Cooling air for a finned motor comes from this part, turning with the shaft at 3,400 rpm in a 40 °C workshop; it draws air through a grille above and throws it outwards, where a cover of 152 mm bore turns it down along the fins. Counting from the shaft's 14 mm shoulder, the seat is 12 mm in diameter with one flat 5 mm from the axis, a circlip sits 22 mm up, the grille is 34 mm up, and the end shield lies 11 mm below. The motor may be wired to run backwards by mistake, and 3,000 fans are needed a year.

Straight radial blades move air whichever way the motor turns, so a wiring mistake doesn't stop the cooling. Ten of them, 1.5 mm thick, reach 124 mm diameter and leave 14 mm to the cover for the air to turn down.

A 2 mm disc on the motor side stops at 100 mm, short of the blade tips. It stiffens the blades and makes the air come in from the grille.

Polypropylene is light and tough, and the whole fan leaves the mould finished. Blades and hub are drafted for that. The hub is 22 mm tall and fills the space between shoulder and circlip. Only its first 10 mm grip the shaft, by a light push fit with a moulded flat that drives it. Above that the bore is relieved, so only a short length has to be pushed along the shaft.

The model, in build123d:

```python
"""Fan."""

from build123d import *

FAN_D = 124
FAN_DISC = 100
FAN_H = 22
FAN_T = 2
BLADES, BLADE_T, FAN_SEAT = 10, 1.5, 10
END_D = 12
FLAT = 5
UP = (Align.CENTER, Align.CENTER, Align.MIN)


def outline(*corners, plane=Plane.XZ):
    """A closed profile through corners (u, v) or (u, v, radius); by default a half section (r, z)."""
    with BuildSketch(plane) as profile:
        with BuildLine():
            Polyline(*[c[:2] for c in corners], close=True)
        make_face()
        for u, v, radius in (c for c in corners if len(c) == 3):
            fillet(profile.vertices().sort_by_distance((u, v, 0))[0], radius)
    return profile.sketch


with BuildPart() as fan:
    with BuildSketch():
        Circle(END_D / 2 + 2.7)
    extrude(amount=FAN_H, taper=1)
    with BuildSketch(), PolarLocations(END_D / 2 + 1, BLADES):
        Rectangle(FAN_D / 2, BLADE_T, align=(Align.MIN, Align.CENTER))
    extrude(amount=FAN_H, taper=0.6)
    revolve(outline((0, 0), (FAN_D / 2, 0), (FAN_D / 2 - 1, FAN_H, 10), (0, FAN_H)), Axis.Z, mode=Mode.INTERSECT)
    Cone(FAN_DISC / 2, FAN_DISC / 2 - 0.1, FAN_T, align=UP)
    fillet([e for e in fan.edges() if abs(e.center().Z - FAN_T) < 0.01 and e.center().length < FAN_DISC / 2 - 1], 0.6)
    with BuildSketch():
        Circle(END_D / 2 - 0.045)  # a push fit that centres; flat, shoulder and circlip hold the fan
        with Locations((FLAT + 2, 0)):
            Rectangle(4, END_D, mode=Mode.SUBTRACT)
    extrude(amount=FAN_SEAT, mode=Mode.SUBTRACT)
    with BuildSketch(Plane.XY.offset(FAN_SEAT)):
        Circle(END_D / 2 + 0.3)
    extrude(amount=FAN_H, taper=-0.6, mode=Mode.SUBTRACT)

result = fan.part
```
